A swinging robot arm needs a home switch, and this part holds it. Three per machine, 600 a year.

Take the arm's pivot axis, which is level, and the arm's middle plane as datums. The switch is an M5 x 0.5 threaded barrel, 25 mm long and 3 g, with two nuts 8 mm across flats. It must point straight down at the axis, in the arm's middle plane, with its tip 36 mm above the axis. A lug on the arm passes below it. The lug's flat top is 10 mm wide and lies 35 mm from the axis, so the gap is 1 mm at its middle and 0.6 mm as its corners pass, and must be adjustable.

The drive's housing offers an upright face 18 mm to one side of the middle plane, with two M3 threads 47 mm above the axis, 10 mm either side of it. Below them the reducer, round and of 40 mm radius about the axis, stands 11 mm out of that face. A plate closes the space 76 mm above the axis. The arm starts and stops hard several times a second. Workshop air, no wet.

An upright face and a vertical barrel 18 mm away from it call for a plain angle. I cut it from 2 mm DC01, bend it once and blacken it; a milled block would cost more and hold no better.

The shelf lies 55 to 57 mm above the axis. The barrel runs from 36 to 61 mm, so there is thread for a nut on each side of the shelf, and turning the two nuts sets the 1 mm gap. The lower nut stays more than 16 mm from the sensing tip.

The shelf is 25 mm long, which leaves 7 mm from the centre of the 5.2 mm hole to the free edge and supports the whole nut. At 30 mm wide it is stiff for a 3 g switch. The foot drops 15 mm down the housing's face and ends 2 mm above the reducer, with two 3.4 mm holes for the M3 screws, far enough from the bend to stay round.

CAD program (CadQuery, mm):

```python
"""Sensor bracket.

The origin is on the arm's pivot axis, in the arm's middle plane. z runs along the axis toward the housing's face,
and y points down, so heights above the axis are negative y.
"""

import cadquery as cq


def pairs(x, *ys):
    """Places left and right of the middle."""
    return [(side * x, y) for y in ys for side in (-1, 1)]


CLEAR = {2.5: 2.9, 3: 3.4, 4: 4.5, 5: 5.5, 6: 6.6}  # ISO 273 medium clearance holes
BRACKET_T = 2
SEAT_Z0 = 18
SENSOR_SCREWS = pairs(10, -47)
SENSOR_SHELF = 57
SWITCH_HOLE = 5.2


def make_sensor_bracket():
    t = BRACKET_T
    y, z = -SENSOR_SHELF, SEAT_Z0
    bend = 2 * t  # outside radius; the inside radius is one thickness
    return (
        cq.Workplane("YZ", origin=(-15, 0, 0))
        .moveTo(-42, z)
        .lineTo(y + bend, z)
        .tangentArcPoint((y, z - bend), relative=False)
        .lineTo(y, -7)
        .lineTo(y + t, -7)
        .lineTo(y + t, z - bend)
        .tangentArcPoint((y + bend, z - t), relative=False)
        .lineTo(-42, z - t)
        .close()
        .extrude(30)
        .copyWorkplane(cq.Workplane("XY", origin=(0, 0, SEAT_Z0)))
        .pushPoints(SENSOR_SCREWS)
        .hole(CLEAR[3], BRACKET_T)
        .copyWorkplane(cq.Workplane("XZ", origin=(0, -SENSOR_SHELF, 0)))
        .pushPoints([(0, 0)])
        .hole(SWITCH_HOLE, BRACKET_T)
    )


result = make_sensor_bracket()
```
